Two track rollers, each with an 8 mm bore and a 15 mm wide inner ring that stands still, sit side by side in a folded steel channel, their middles 11 mm either side of the channel's. A 3 mm plastic guide with an 8.2 mm hole lies between each roller and its wall, and a 7 mm steel spacer with an 8.4 mm bore between the rollers. We need the axle that carries them. The channel's walls are 2.5 mm thick, 48 mm apart outside, and have 8.2 mm holes; as folded they may stand up to 0.4 mm open, and the axle's fixing should draw them to size. On a step's edge the pair bears 2.4 kN, sometimes all on one roller, and twice that in a shock. It runs in mud, must come out with hand tools, and is wanted 8,000 times a year.

The 8 mm bore leaves no room for a thicker axle, so strength must come from the steel. With 1.2 kN on each roller, 11.75 mm from the middle of the wall, the bending is 14 N m: 290 MPa in the bar. If one roller takes all 2.4 kN, the near wall reacts 1.8 kN, and with the load spread over the ring's 15 mm this makes 17 N m, about 360 MPa. The shock doubles that to 720 MPa. 42CrMo4, bought quenched and tempered, yields at about 900.

The bar is ground to 7.95 mm, which after zinc plating is a slip fit in the rings. It is exactly 48 mm long, with an M5 thread in each end: a flanged screw seats on the end face and pulls the wall in to the axle's length. The threads are 10 mm deep, and the drilled holes end before the part between the rollers, which stays solid. Both ends have a 0.4 mm chamfer.

The model, in build123d:

```python
"""Roller axle. Runs through both walls of the channel, both guides, two rollers and their spacer."""

from build123d import *

CARRIER_WIDTH = 48
AXLE_D = 7.95
END_THREAD = 5
END_DRILL_D = 4.2
END_TAP_DEPTH = 10
END_DRILL_DEPTH = 13
END_CHAMFER = 0.4
FROM_BASE = (Align.CENTER, Align.CENTER, Align.MIN)


def tapped_hole(d, drill_d, tap_depth, drill_depth):
    """Half the section of a blind thread, as radius and depth."""
    return [(0, 0), (d / 2, 0), (d / 2, tap_depth), (drill_d / 2, tap_depth), (drill_d / 2, drill_depth), (0, drill_depth + 0.3 * drill_d)]


d = AXLE_D
length = CARRIER_WIDTH

hole = tapped_hole(END_THREAD, END_DRILL_D, END_TAP_DEPTH, END_DRILL_DEPTH)
with BuildPart() as bar:
    Cylinder(d / 2, length, align=FROM_BASE)
    chamfer(bar.edges().filter_by(GeomType.CIRCLE), END_CHAMFER)
    with BuildSketch(Plane.XZ):
        Polygon(*hole, align=None)
        Polygon(*[(r, length - z) for r, z in reversed(hole)], align=None)
    revolve(axis=Axis.Z, mode=Mode.SUBTRACT)

result = bar.part
```
